At each end of a sand-filled 50 A fuse, this part carries the current from two silver ribbons to the end ferrule and holds their ceramic core on the axis; 1,200 a year are needed. Taking the core's end as datum, the 4 mm ribbons cross opposite sides of the core 12 mm from its axis and 8 mm along it, climbing at 27 degrees between fins that stand on the diagonals, while the ferrule's floor has its outer face 24.1 mm the other way, with two slots 9.5 mm long, 1.5 mm wide and 34.5 mm apart outside a 30 mm filling hole. The fired core's length strays 3 mm each way, sand has to reach its 4 mm bore, and at one end a taut 0.25 mm wire on the axis is anchored here.

One piece of copper can do all of this: a 14 mm square on the core's end, with two tabs bent along the core and two legs bent away from it. It is laser-cut from 1.2 mm sheet and bent on a press brake with standard tools.

The tabs' outer faces lie 12 mm from the axis, level with the ribbons, which are spot-welded there without a kink. Each tab is 10 mm wide and reaches 13 mm along the core, so the slanting ribbon's full width lies on it.

The legs pass through the ferrule's slots and are soldered from outside. They are made 4 mm too long and then cut flush, which absorbs the core's scatter. They stand outside the filling hole, so sand runs in freely. Two legs of 8 x 1.2 mm give 19 mm², or 2.6 A/mm² at 50 A. Over so short a length that loses only about 0.1 W.

The 4 mm hole is set 1.5 mm off centre. Sand still enters the core, and the wire can bend over the hole's edge while it stays on the axis.

CAD program (FreeCAD, mm):

```python
"""End plate, its legs drawn as cut flush. The core's end is at z = END_T, and the core runs toward +z."""

import math

import FreeCAD as App
import Part
from FreeCAD import Vector

FUSE_L = 360.2
CAP_T = 4
CORE_L = 304
CORE_BORE = 4
FIN_SQUARE = 20
FIN_R = 2
END_T, END_BEND, END_W, LEG_W, LEG_X, TAB_W, TAB_H = 1.2, 1.2, 14, 8, 18, 10, 13
CORE_Z, SPAN_Y = (FUSE_L - CORE_L) / 2, FIN_SQUARE / 2 + FIN_R
WIRE_BEND = 0.5
SAND_HOLE_X = WIRE_BEND - CORE_BORE / 2
END_LEG = [(LEG_X - END_BEND - END_T, -90, END_BEND), (CORE_Z - END_T - END_BEND - CAP_T, 0, 0)]
END_TAB = [(SPAN_Y - END_BEND - END_T, 90, END_BEND), (TAB_H - END_BEND, 0, 0)]


def bent_strip(rows, thickness, width):
    """A strip that starts on the XY plane at x = 0 and bends square toward +z, or toward -z if the angle is negative."""
    (flat, angle, radius), (end, _, _) = rows
    side = 1 if angle > 0 else -1
    inner, outer = (thickness, 0) if angle > 0 else (0, thickness)
    centre = inner + side * radius
    outer_radius = radius + thickness
    tip = centre + side * end
    diagonal = math.sqrt(0.5)

    def point(x, z):
        return Vector(x, -width / 2, z)

    def line(start, stop):
        return Part.LineSegment(start, stop).toShape()

    def bend(start, r, stop):
        middle = point(flat + r * diagonal, centre - side * r * diagonal)
        return Part.Arc(start, middle, stop).toShape()

    a, b = point(0, outer), point(flat, outer)
    c, d = point(flat + outer_radius, centre), point(flat + outer_radius, tip)
    e, f = point(flat + radius, tip), point(flat + radius, centre)
    g, h = point(flat, inner), point(0, inner)
    profile = Part.Wire([
        line(a, b),
        bend(b, outer_radius, c),
        line(c, d),
        line(d, e),
        line(e, f),
        bend(f, radius, g),
        line(g, h),
        line(h, a),
    ])
    return Part.Face(profile).extrude(Vector(0, width, 0))


plate = Part.makeBox(END_W, END_W, END_T, Vector(-END_W / 2, -END_W / 2, 0))
strips = []
for angle in (0, 180):
    strips.append(bent_strip(END_LEG, END_T, LEG_W).rotated(Vector(0, 0, 0), Vector(0, 0, 1), angle))
    strips.append(bent_strip(END_TAB, END_T, TAB_W).rotated(Vector(0, 0, 0), Vector(0, 0, 1), angle + 90))
plate = plate.multiFuse(strips).removeSplitter()

# sand runs through it into the core, and the wire bends over its edge
plate = plate.cut(Part.makeCylinder(CORE_BORE / 2, END_T + 2, Vector(SAND_HOLE_X, 0, -1)))

result = plate
Part.show(result)
```
